Telescoping tubes on a dog's wheelchair lock with a 5 mm button, and this part pushes that button out and lets it be pressed back in. It sits inside the inner tube, whose bore is 15 mm high and 6 mm across, with 9 mm wide flats. The button comes out through a hole in one flat. From that hole's axis the bore is free for 8 mm one way and 43 mm the other. The button has a 2.5 mm tail to be staked to this part, and its shoulder must rest level with the bore's wall. The owner presses it 2.5 mm inward with a small key, which should take less than 15 N. Water and road salt get in. A cart has six, so 60,000 are needed a year.

A hairpin of flat strip wedges itself between the two flats and needs no fixing of its own. It is 9 mm wide, to match the flats, and 6 mm high when fitted. The bend lies toward the long side of the bore, about 26 mm from the hole, and only 4.5 mm reaches the other way.

The press force is estimated at 10 to 12 N, still to be tested. At 12 N on a 26.25 mm arm, from the button to the far point of the bend, a strip of 9 × 0.5 mm sees 315/0.375 = 840 MPa. That calls for full-hard 301 stainless, which also stands the salt.

Such hard strip cracks in tight bends, so the inside radius is 2 mm, four thicknesses. The strip is pierced with a 2.6 mm hole for the tail, cropped and formed on a multi-slide. It is formed wider than the bore, so that it is already sprung when fitted. The program draws it fitted; free, it stands 12° further open.

CAD program (OpenSCAD, mm):

```openscad
// Button spring.

$fn = 96;

INNER_W = 9;
INNER_WALL = 1.5;
BUTTON_D = 5;
LEAF_HOLE = 2.6;
// full-hard strip
LEAF_T = 0.5;
LEAF_W = 9;
LEAF_L = 24;
LEAF_R = 2;
LEAF_Z = INNER_W / 2 - INNER_WALL;

eps = 0.01;

// Points along the middle of the strip, moved outwards by side
function leaf_line(side = 0) =
    let (
        y = LEAF_Z - LEAF_T / 2,
        r = LEAF_R + LEAF_T / 2,
        // The lower leaf runs from the bend's tangent point to its free end
        dx = LEAF_L - BUTTON_D / 2,
        dy = 2 * y - r,
        lean = atan2(dy, dx) - asin(r / norm([dx, dy])),
        steps = $fn / 2
    )
    [
        [-LEAF_W / 2, y + side],
        for (i = [0 : steps])
            let (a = 90 - (180 - lean) * i / steps)
            [LEAF_L, y - r] + (r + side) * [cos(a), sin(a)],
        [BUTTON_D / 2, -y] + side * [sin(lean), -cos(lean)]
    ];

function reversed(points) = [for (i = [len(points) - 1 : -1 : 0]) points[i]];

// A hairpin wedged in the inner tube
module spring() {
    rotate([90, 0, 0])
        linear_extrude(LEAF_W, center = true)
            polygon(concat(leaf_line(LEAF_T / 2), reversed(leaf_line(-LEAF_T / 2))));
}

module hole() {
    cylinder(d = LEAF_HOLE, h = LEAF_Z + eps);
}

difference() {
    spring();
    hole();
}
```
